Inside a robot, a 9 kg drive unit slides on the face of a sheet-steel tower until its chains are taut. The tower needs its head closed and the unit needs something to hang from. Datum: hull wall at the tower's centre line, y inward, mm.
- Tower: side plates 135 apart inside, rising past the cap; face from y = 64 to 66.5, with its top edge level with the cap's underside.
- The unit hangs on an upright M6 screw at y = 71.5. It must be free to shift 16 along the wall, 8 each way.
- The screw carries 90 N while the clamping bolts are loose, and draws the chains taut by hand.
- The fitter must see the sprocket below, whose two chains run at y = 24.5 and 48.5.
- Dry, inside the hull. 400 a year at two per robot.

A flat plate is enough: 2.5 mm S235, laser cut and welded in. It is 135 mm wide to fit between the side plates and 66.5 mm deep, so it ties wall, sides and face together at the head.

A tongue 30 mm wide runs 15 mm past the face. Its slot, 6.6 mm wide with 16 mm between end centres, lets the M6 screw follow the unit along the wall. The unit's 90 N acts only 5 mm out from the face. Even if just the 7.4 mm of tongue beside the slot carried it, the stress would be 90 x 5 / 7.7 = 58 MPa. That allows about four times the load, so the tongue needs no fold or rib, but the screw may only take up slack and not strain the chains.

An 80 x 40.5 mm window from y = 10.5 to 51 shows both chain rows. Its 12 mm corners and the strips left round it keep the plate working as a brace.

The model, in FreeCAD:

```python
"""Tower cap. Closes the tower's head. The draw screw hangs in its tongue, and the window shows the twin sprocket."""

import FreeCAD as App
import Part
from FreeCAD import Vector

SHEET = 1.5
REDUCER_FACE = -78  # from the hull's side
SHIFT = (-12, 4)
MOTOR_PLATE_T = 10
TOWER_T = 2.5
TOWER_W = 140
TOWER_DEPTH = -REDUCER_FACE - MOTOR_PLATE_T - SHEET
TOWER_WINDOW = (80, -37, 50)  # of the opening in the tower's face; the cap's window takes only its width, the first value
TONGUE_W, TONGUE_L = 30, 15

cap_w = TOWER_W - 2 * TOWER_T
cap = Part.makeBox(cap_w, TOWER_DEPTH, TOWER_T, Vector(-cap_w / 2, 0, 0))

tongue = Part.makeBox(TONGUE_W, TOWER_DEPTH + TONGUE_L, TOWER_T, Vector(-TONGUE_W / 2, 0, 0))
corners = [e for e in tongue.Edges
           if abs(e.Length - TOWER_T) < 1e-6 and e.CenterOfMass.y > TOWER_DEPTH]
tongue = tongue.makeFillet(3, corners)
cap = cap.fuse(tongue).removeSplitter()

window_l = TOWER_DEPTH - 26
window_y = TOWER_DEPTH / 2 - TOWER_T
window = Part.makeBox(TOWER_WINDOW[0], window_l, TOWER_T,
                      Vector(-TOWER_WINDOW[0] / 2, window_y - window_l / 2, 0))
window = window.makeFillet(12, [e for e in window.Edges if abs(e.Length - TOWER_T) < 1e-6])

slot_x = (SHIFT[1] - SHIFT[0]) / 2
slot_y = TOWER_DEPTH + MOTOR_PLATE_T / 2
slot_r = 6.6 / 2
p1 = Vector(-slot_x, slot_y - slot_r, 0)
p2 = Vector(slot_x, slot_y - slot_r, 0)
p3 = Vector(slot_x, slot_y + slot_r, 0)
p4 = Vector(-slot_x, slot_y + slot_r, 0)
slot_wire = Part.Wire([
    Part.LineSegment(p1, p2).toShape(),
    Part.Arc(p2, Vector(slot_x + slot_r, slot_y, 0), p3).toShape(),
    Part.LineSegment(p3, p4).toShape(),
    Part.Arc(p4, Vector(-slot_x - slot_r, slot_y, 0), p1).toShape(),
])
slot = Part.Face(slot_wire).extrude(Vector(0, 0, TOWER_T))

result = cap.cut(window).cut(slot)
Part.show(result)
```
